We need the rear hoop of a sprayer's engine housing. Roof, side panels and two opened doors bear on it: some 200 N, plus a person leaning on the roof.

Heights are from the deck rails' top; widths from the centre line. The covers' inner faces run through (±553, 0), (±570, 295), (±482, 645) and (±290, 663). Measured forward from the hoop's rear face, all cover screws lie at 22 and the rail bolts at 24.

Cover screws are M5: on each side 70, 165 and 262 down the lower panel from its upper corner; on the roof at ±170 and ±380, and door buffers at ±425. The rails have M8 threads at ±526. An emergency stop button, 22 mm, faces the rear on the sprayer's left leg, at 488 across and 445 up.

The fan belt's guard passes through the hoop, 200 wide and up to 380 high. The blower's mount stands 27 mm behind. 200 a year.

The covers need a seat flat against each of their faces, and the button a flat web facing the rear. One bent sheet gives both: a 3 mm DC01 web with a 36 mm flange turned forward along every outer edge. The flanges' outer faces lie on the covers' line, so panels and roof screw down flat, and web and flange together make a stiff angle along each edge. At the six corners the flanges stop short of each other and the web carries alone: some 60 mm deep at the least, it bears 1,200 N on the crown at under 100 MPa, and DC01 yields at 140 or more.

At the foot of each leg one more flange lies on the rail and takes its M8 bolt through a 9 mm hole.

The middle is cut out from the foot to 590 mm up. The belt guard needs only part of that, but the rest would be about 12 kg of sheet doing nothing. The legs keep roughly 50 to 65 mm of web, enough for the 22.5 mm hole of the button.

Sheet of 3 mm is thin for M5 threads, so twelve 7.1 mm holes take rivet nuts. Four 12.5 mm holes sit in the crown; nothing is fixed in them or passes through them, so they may be left out. Laser and press brake need no tooling at 200 a year.

CAD program (build123d, mm):

```python
"""Rear frame, the hoop, drawn from the sprayer's own origin.

z is up from the ground, and the rails' top lies at z = 565. x points to the left from the centre line.
-y is forward, and the hoop's rear face lies at y = 800.
"""

import math
from build123d import *

CLEARANCE = 176
TUBE, TUBE_WALL, TUBE_R = 50, 4, 6
RAIL_TOP = 565
RAIL_LOW = RAIL_TOP - TUBE
HALF = 553  # half the frame's width
NOSE, NOSE_HALF, SWEEP = -1178, 447, 30  # front face, its half width, and the angle of the corners in plan
TAIL = 827
CROSS_Y = (-900, -540, -160, 215, 560)
DECK_T = 3
DECK = RAIL_TOP + DECK_T
CREASE_X, CREASE_Z = 570, 860
EAVE_X, EAVE_Z = 482, 1210
RIDGE_X, ROOF_Z = 290, 1228
SKIN = 2  # covers
FRAME_T = 3  # firewall and rear frame
BROW_Z, BROW_LEAN = 938, 37  # where the sloped face starts, and its angle from upright
HULL_T = 6
HULL_FRONT = -1075
PAN_TOP = CLEARANCE + HULL_T
NOSE_FLOOR = PAN_TOP
NOSE_BAR = 40
NOSE_BAR_FRONT = HULL_FRONT - NOSE_BAR
ARM_X = 255
GUIDE_T = 6
PANEL_Y = (-770, 101)  # white side panel
FIREWALL_Y, REAR_FRAME_Y = (0, 130), (764, 800)
COVER_Y = (104, 798)  # roof and lower panels
DOOR_DEPTH = 16
HINGE_Y = (210, 690)
HINGE_V = 361
LATCH_Y = {1: 285, -1: 715}
COVER_SCREW_Y = (FIREWALL_Y[1] - 13, REAR_FRAME_Y[0] + 14)
BUFFER_X = 425
NOSE_PANEL_Y, POST_X = -1140, 349
FLAP_AXIS = (NOSE_PANEL_Y + 6, 582)
PANEL_SUNK = 24
POD_TOP = 1140
POD_FRONT = -1115
MOUNT_X = (-280, 60)
RADIATOR_X = -465
PUMP_X = 425
PUMP_BASE = RAIL_TOP + 10
FOOT_T = 6
TRAY_X, TRAY_TOP = (TUBE - HALF, -245), RAIL_TOP - TUBE_R  # under the battery, behind the right door
X, Y, Z = Vector(1, 0, 0), Vector(0, 1, 0), Vector(0, 0, 1)
CUT = Mode.SUBTRACT
SIDES = (1, -1)  # left, right


def sin(degrees):
    return math.sin(math.radians(degrees))


def cos(degrees):
    return math.cos(math.radians(degrees))


def tan(degrees):
    return math.tan(math.radians(degrees))


def level(z):
    return Plane.XY.offset(z)


def across(y):
    """Sketch plane of (x, z); it extrudes toward the nose."""
    return Plane((0, y, 0), x_dir=X, z_dir=-Y)


def spot(at, way=Z, x_dir=None):
    """A place whose z points that way."""
    return Plane(Vector(at), x_dir=x_dir, z_dir=Vector(way)).location


def spots(plane, points, lift=0):
    return [plane.location * Pos(u, v, lift) for u, v in points]


def grid(us, vs):
    return [(u, v) for u in us for v in vs]


def both_sides(half):
    """A whole outline from its left half."""
    return list(half) + [(-u, *rest) for u, *rest in reversed(half)]


def local(frame, places):
    """Places of the robot, as a piece that stands at frame sees them."""
    return [frame.inverse() * p for p in places]


def each(frames, places):
    return [f * p for f in frames for p in places]


def lifted(places, by):
    return [p * Pos(0, 0, by) for p in places]


def corners(points, radii, closed):
    """Lines and tangent arcs through points, each corner rounded by its radius."""
    points, marks = [Vector(p) for p in points], []
    for k, (p, r) in enumerate(zip(points, radii)):
        if not r:
            marks.append((p, None, p))
            continue
        back, on = (points[k - 1] - p).normalized(), (points[(k + 1) % len(points)] - p).normalized()
        half = back.get_angle(on) / 2
        marks.append((p + back * (r / tan(half)), p + (back + on).normalized() * (r / sin(half) - r), p + on * (r / tan(half))))
    edges = []
    for k, (start, middle, end) in enumerate(marks):
        if middle is not None:
            edges.append(Edge.make_three_point_arc(start, middle, end))
        following = marks[(k + 1) % len(marks)][0]
        if (closed or k < len(marks) - 1) and (following - end).length > 1e-6:
            edges.append(Edge.make_line(end, following))
    return Wire(edges)


def outline(points, r=0):
    """A face through points (u, v) or (u, v, corner radius)."""
    if sum(a[0] * b[1] - b[0] * a[1] for a, b in zip(points, points[1:] + points[:1])) < 0:
        points = points[::-1]
    return Face(corners([p[:2] for p in points], [p[2] if len(p) > 2 else r for p in points], True))


def beside(points, gap, closed=False):
    """The line that runs gap to the left of a line through points."""
    points, out = [Vector(p[:2]) for p in points], []
    for k, p in enumerate(points):
        before = (p - points[k - 1]).normalized() if k or closed else None
        after = (points[(k + 1) % len(points)] - p).normalized() if k < len(points) - 1 or closed else None
        a, b = (Z.cross(v) for v in (before or after, after or before))
        q = p + (a + b) * (gap / (1 + a.dot(b)))
        out.append((q.X, q.Y))
    return out


def turns_left(a, b, c):
    return (b[0] - a[0]) * (c[1] - b[1]) - (b[1] - a[1]) * (c[0] - b[0]) > 0


def folded(points, t, r):
    """Section of a bent sheet: one face runs through points, the metal lies to its left, r is the inside radius."""
    left = [None, *(turns_left(*points[k:k + 3]) for k in range(len(points) - 2)), None]
    near = [(*p, 0 if way is None else r + t * way) for p, way in zip(points, left)]
    far = [(*p, 0 if way is None else r + t * (not way)) for p, way in zip(beside(points, t), left)]
    return outline(near + far[::-1])


def pad(plane, face, depth, mode=Mode.ADD):
    """Extrudes a face from a plane."""
    extrude(plane * face, amount=abs(depth), dir=plane.z_dir * math.copysign(1, depth), mode=mode)


def drill(places, d, depth, above=1):
    """Holes from above each place down to depth under it."""
    with Locations(*[p * Pos(0, 0, (above - depth) / 2) for p in places]):
        Cylinder(d / 2, depth + above, mode=CUT)


def flange(plane, start, end, t, r, depth):
    """Bends a flange up from the edge start to end of a sheet that lies on plane, to the left of that edge."""
    a, b = plane.from_local_coords(start), plane.from_local_coords(end)
    run = (b - a).normalized()
    section = folded([(0, 0), (r + t, 0), (r + t, depth)], t, r)
    pad(Plane(b, x_dir=run.cross(plane.z_dir), z_dir=-run), section, (b - a).length)


RIVET_NUT = {4: (6.1, 9, 5), 5: (7.1, 10, 6), 6: (9.1, 12, 7.5), 8: (11.1, 14, 9), 10: (13.1, 18, 11)}  # hole, length as set, and length of thread
SECTION = [(HALF, RAIL_TOP), (CREASE_X, CREASE_Z), (EAVE_X, EAVE_Z), (RIDGE_X, ROOF_Z)]
SIDE_LEAN = math.degrees(math.atan2(CREASE_X - EAVE_X, EAVE_Z - CREASE_Z))
SKIRT_LEAN = math.degrees(math.atan2(CREASE_X - HALF, CREASE_Z - RAIL_TOP))
ROOF_FALL = math.degrees(math.atan2(ROOF_Z - EAVE_Z, EAVE_X - RIDGE_X))


def flank(side, upper, out=0):
    """The side above or below the crease, seen from outside, with its origin on the crease."""
    lean = SIDE_LEAN if upper else -SKIRT_LEAN
    return Plane((side * CREASE_X, 0, CREASE_Z), x_dir=Y * side, z_dir=(side * cos(lean), 0, sin(lean))).offset(out)


def on_flank(side, points, out=0):
    """Places at (y, distance up from the crease)."""
    return [flank(side, v > 0, out).location * Pos(side * y, v) for y, v in points]


def on_roof(points, out=0):
    places = []
    for x, y in points:
        fall = math.copysign(ROOF_FALL, x) if abs(x) > RIDGE_X else 0
        places.append(spot((x, y, ROOF_Z - (abs(x) - RIDGE_X) * tan(abs(fall))), (sin(fall), 0, cos(fall))) * Pos(0, 0, out))
    return places


def on_corner(side, points, out=0):
    """Places on a swept front corner at (distance from the nose's end, z)."""
    plane = Plane((side * NOSE_HALF, NOSE, 0), x_dir=(sin(SWEEP), side * cos(SWEEP), 0), z_dir=(side * cos(SWEEP), -sin(SWEEP), 0))
    return spots(plane, [(side * s, z) for s, z in points], out)


def on_firewall(points):
    return [spot((x, FIREWALL_Y[0] + FRAME_T, z), Y, -X) for x, z in points]


GUIDES = [Pos(s * ARM_X, 0, 0) for s in SIDES]
GUIDE_HOLES = [each(GUIDES, [spot((x, y, RAIL_LOW - GUIDE_T), -Z) for x in (-half, half)]) for half, y in ((28, NOSE + TUBE / 2), (40, CROSS_Y[1]))]  # front, rear
GUARD_SCREWS = spots(across(NOSE_BAR_FRONT - 3), [(x, NOSE_FLOOR + NOSE_BAR / 2) for x in (-85, 40, 165)])
STRAP_SCREWS = spots(level(DECK + 3), grid((345, -345), CROSS_Y[:2]))
POST_SCREWS = spots(level(DECK + 3), grid((POST_X, -POST_X), (NOSE_PANEL_Y + 64,)))
FOOT_SCREWS = {side: spots(level(RAIL_TOP + FRAME_T), [(side * (HALF - 27), y) for y in (45, 105, REAR_FRAME_Y[0] + 12)]) for side in SIDES}
CORNER_S = (62, 178)
BRACKET_SCREWS = {side: on_corner(side, [(s, RAIL_TOP - TUBE / 2) for s in CORNER_S], 3) for side in SIDES}
EARTH_BOLT = Pos(-330, CROSS_Y[3], RAIL_TOP)
CABLE_CLIP = spot((162, NOSE + TUBE / 2, RAIL_LOW), -Z, X)
PANEL_REAR_SCREWS = [(25, v) for v in (225, 125, 30, -50, -150, -255)]
MID_ROOF_SCREWS = on_roof(grid((400, 200, -200, -400), (60,)), SKIN)
FACE = Plane((0, NOSE, BROW_Z), x_dir=X, z_dir=(0, -cos(BROW_LEAN), sin(BROW_LEAN))).offset(-PANEL_SUNK)  # front of the sensor panel
FACE_STAYS = [Pos(s * 250, 0, 0) for s in SIDES]


def up_face(z):
    """How far up the sensor panel a height lies."""
    return (z - FACE.origin.Z) / cos(BROW_LEAN)


FACE_SCREWS = spots(FACE, [(0, up_face(z)) for z in (1148, 1097)])
LIDAR = Pos(0, POD_FRONT + 40, POD_TOP)
LIDAR_SCREWS = each([LIDAR], spots(level(4), grid((-38, 38), (-20, 20))))
POSTS = [Pos(s * POST_X, 0, 0) for s in SIDES]
FLAP_HINGE_HOLES = spots(level(DECK + 3), grid((-8, 8), (FLAP_AXIS[0] + 21,)))
LOWER_SCREWS = grid(COVER_SCREW_Y, (-70, -165, -262))
ROOF_SCREWS = on_roof(grid((380, 170, -170, -380), COVER_SCREW_Y), SKIN)
SPINE_SCREWS = on_roof(grid((74, -74), (-60, 200, 540)), SKIN + 1.5)
SCOOP_SCREWS = on_roof(grid((124, -124), (620, 745)), SKIN + 1.5)
BUFFERS = on_roof(grid((BUFFER_X, -BUFFER_X), COVER_SCREW_Y), SKIN)
HINGES = [Pos(0, y, 0) * Rot(0, 0, 90 - 90 * s) for s in SIDES for y in HINGE_Y]
LEAF_T = 2.5
ROOF_LEAF_SCREWS = on_roof(grid((EAVE_X - 26,), (-18, 18)), SKIN + LEAF_T)
DOOR_LEAF_SCREWS = on_flank(1, grid((-18, 18), (HINGE_V - 32,)), DOOR_DEPTH + LEAF_T)
LATCHES = [Pos(0, LATCH_Y[s], 0) * Rot(0, 0, 90 - 90 * s) for s in SIDES]
LATCH_SCREWS = on_flank(1, grid((-27, 27), (-42, -116)), SKIN + 3)
KEEPER_SCREWS = on_flank(1, grid((-27, 27), (30,)), DOOR_DEPTH + 3)
LIGHT_BAR = on_flank(1, [(560, -45)], SKIN)[0]
LIGHT_BAR_HOLES = spots(level(4), [(-108, 0), (108, 0)])
STOP_BUTTONS = [spot((488, REAR_FRAME_Y[1], 1010), Y), *on_flank(-1, [(200, -110)], SKIN)]
ENGINE_MOUNTS = spots(level(RAIL_TOP), grid(MOUNT_X, CROSS_Y[3:]))
RADIATOR_FEET = spots(level(RAIL_TOP), grid((RADIATOR_X,), CROSS_Y[3:]))
PUMP_BASE_SCREWS = spots(level(PUMP_BASE), grid((PUMP_X - 60, PUMP_X + 60), CROSS_Y[3:]))
UNITS = {  # width, length, height, what carries them, and places
    "Inverter": (140, 170, 85, "Inverter pan", [Pos(x, -300, PAN_TOP) for x in (240, -240, 80, -80)]),
    "Supercapacitor": (600, 276, 150, "Store pan", [Pos(0, 30, PAN_TOP)]),
    "Power box": (170, 210, 150, "Power pan", [Pos(-220, 401, PAN_TOP)]),
    "Converter": (110, 170, 65, "Power pan", [Pos(10, 401, PAN_TOP)]),
    "Braking resistor": (120, 210, 70, "Power pan", [Pos(230, 401, PAN_TOP)]),
    "Battery": (175, 207, 176, "Battery tray", [Pos(sum(TRAY_X) / 2, (CROSS_Y[4] + TAIL - TUBE / 2) / 2, TRAY_TOP) * Rot(0, 0, 90)]),
    "Master switch": (116, 150, 50, "Firewall", on_firewall([(-460, 900)])),
    "Safety relay": (110, 130, 50, "Firewall", on_firewall([(-410, 690)])),
    "Relay box": (110, 130, 60, "Firewall", [on_firewall([(-370, 1110)])[0] * Rot(0, 0, 90)]),
}


def unit_holes(name):
    width, length = UNITS[name][:2]
    return spots(level(FOOT_T), grid((-width / 2 + 18, width / 2 - 18), (-length / 2 - 10, length / 2 + 10)))


def unit_screws(*carriers):
    return [p for carrier in carriers for name, (*_, on, places) in UNITS.items() if on == carrier for p in each(places, unit_holes(name))]


VALVE_PITCH, VALVE_Z, SUCTION_Z = 84, 1020, 790
VALVE_ROW = on_firewall([(VALVE_PITCH * k, VALVE_Z) for k in range(6)])  # regulator, pressure filter, rinse valve, flow meter, left and right section
SUCTION_ROW = on_firewall([(150 + VALVE_PITCH * k, SUCTION_Z) for k in range(2)])  # selector, suction filter
VALVE_HOLES = spots(level(FOOT_T), [(-32, -44), (32, -44)])
TOW_LEVER, TOW_HOLES = on_firewall([(505, 800)])[0], spots(level(FOOT_T), grid((-20, 20), (85,)) + [(0, -100)])  # behind the left door
VALVE_SCREWS = each(VALVE_ROW + SUCTION_ROW, VALVE_HOLES) + unit_screws("Firewall") + each([TOW_LEVER], TOW_HOLES)
CONTROL_BOX = on_firewall([(-230, 920)])[0]
BOX_HOLES = spots(level(5), grid((-130, 130), (-97, 97)))


def between(places, ys):
    return [p for p in places if ys[0] < p.position.Y < ys[1]]


COVER_NUTS = on_flank(1, LOWER_SCREWS) + on_flank(-1, LOWER_SCREWS) + lifted(ROOF_SCREWS + BUFFERS, -SKIN)
RIVETED = {  # tubes and sheets too thin to tap: the places of their rivet nuts, by thread, on the face that they are set from
    "Left rail-1": {8: lifted(FOOT_SCREWS[1], -FRAME_T)},
    "Right rail-1": {8: lifted(FOOT_SCREWS[-1], -FRAME_T)},
    "Front bar-1": {5: [CABLE_CLIP]},
    "Nose bar-1": {8: lifted(GUARD_SCREWS, -3)},
    **{f"Corner rail-{k + 1}": {8: lifted(BRACKET_SCREWS[side], -3)} for k, side in enumerate(SIDES)},
    **{f"Tank bearer-{k + 1}": {8: lifted(STRAP_SCREWS[k::2], -3 - DECK_T) + lifted(GUIDE_HOLES[1], -GUIDE_T) * (k == 1)} for k in (0, 1)},
    **{f"Engine bearer-{k + 1}": {8: RADIATOR_FEET[k::2] + lifted(PUMP_BASE_SCREWS[k::2], RAIL_TOP - PUMP_BASE) + [EARTH_BOLT] * (k == 0), 10: ENGINE_MOUNTS[k::2]} for k in (0, 1)},
    "Deck-1": {5: lifted(each(POSTS, FLAP_HINGE_HOLES), -3), 6: lifted(POST_SCREWS, -3)},
    **{f"Panel stay-{k + 1}": {5: each([stay], lifted(FACE_SCREWS, -SKIN))} for k, stay in enumerate(FACE_STAYS)},
    "Sensor pod-1": {4: lifted(LIDAR_SCREWS, -4)},
    "Firewall-1": {5: between(COVER_NUTS, FIREWALL_Y), 6: on_flank(1, PANEL_REAR_SCREWS) + on_flank(-1, PANEL_REAR_SCREWS) + lifted(MID_ROOF_SCREWS, -SKIN) + lifted(VALVE_SCREWS, -FOOT_T) + lifted(each([CONTROL_BOX], BOX_HOLES), -5)},
    "Rear frame-1": {5: between(COVER_NUTS, REAR_FRAME_Y)},
    "Mid roof-1": {5: lifted(between(SPINE_SCREWS, PANEL_Y), -1.5)},
    "Roof-1": {5: lifted(between(SPINE_SCREWS, COVER_Y) + SCOOP_SCREWS, -1.5) + lifted(each(HINGES, ROOF_LEAF_SCREWS), -LEAF_T)},
    **{f"{name} door-1": {5: lifted(each(HINGES[2 * k:2 * k + 2], DOOR_LEAF_SCREWS), -LEAF_T) + lifted(each([LATCHES[k]], KEEPER_SCREWS), -3)} for k, name in enumerate(("Left", "Right"))},
    "Left lower panel-1": {4: lifted(each([LIGHT_BAR], LIGHT_BAR_HOLES), -4), 5: lifted(each(LATCHES[:1], LATCH_SCREWS), -3)},
    "Right lower panel-1": {5: lifted(each(LATCHES[1:], LATCH_SCREWS), -3)},
}


def rivet_holes(host, frame=Location()):
    for d, places in RIVETED[host].items():
        drill(local(frame, places), RIVET_NUT[d][0], TUBE_WALL + 1)


def end_frame(plane, depth):
    """A web to the body's section with a flange along each edge and two feet."""
    web = beside(both_sides(SECTION), 2 * FRAME_T, True)
    pad(plane, outline(web), FRAME_T)
    for a, b in zip(map(Vector, web), map(Vector, web[1:])):
        ease = (b - a).normalized() * 1.5
        flange(plane, a + ease, b - ease, FRAME_T, FRAME_T, depth)
    (outer, low), inner = web[0], HALF - 52
    flange(plane, (inner, low), (outer - 2, low), FRAME_T, FRAME_T, depth)
    flange(plane, (2 - outer, low), (-inner, low), FRAME_T, FRAME_T, depth)


with BuildPart() as frame:
    end_frame(across(REAR_FRAME_Y[1]), REAR_FRAME_Y[1] - REAR_FRAME_Y[0])
    pad(across(REAR_FRAME_Y[1]), outline(both_sides([(HALF - 54, RAIL_TOP - 5), (HALF - 50, CREASE_Z), (425, 1155, 6)])), FRAME_T, CUT)
    drill(between(FOOT_SCREWS[1] + FOOT_SCREWS[-1], REAR_FRAME_Y), 9, 4)
    rivet_holes("Rear frame-1")
    drill(STOP_BUTTONS[:1], 22.5, 4)
    drill([spot((x, REAR_FRAME_Y[1], 1183), Y) for x in (405, 310, -310, -405)], 12.5, 4)

result = frame.part
```
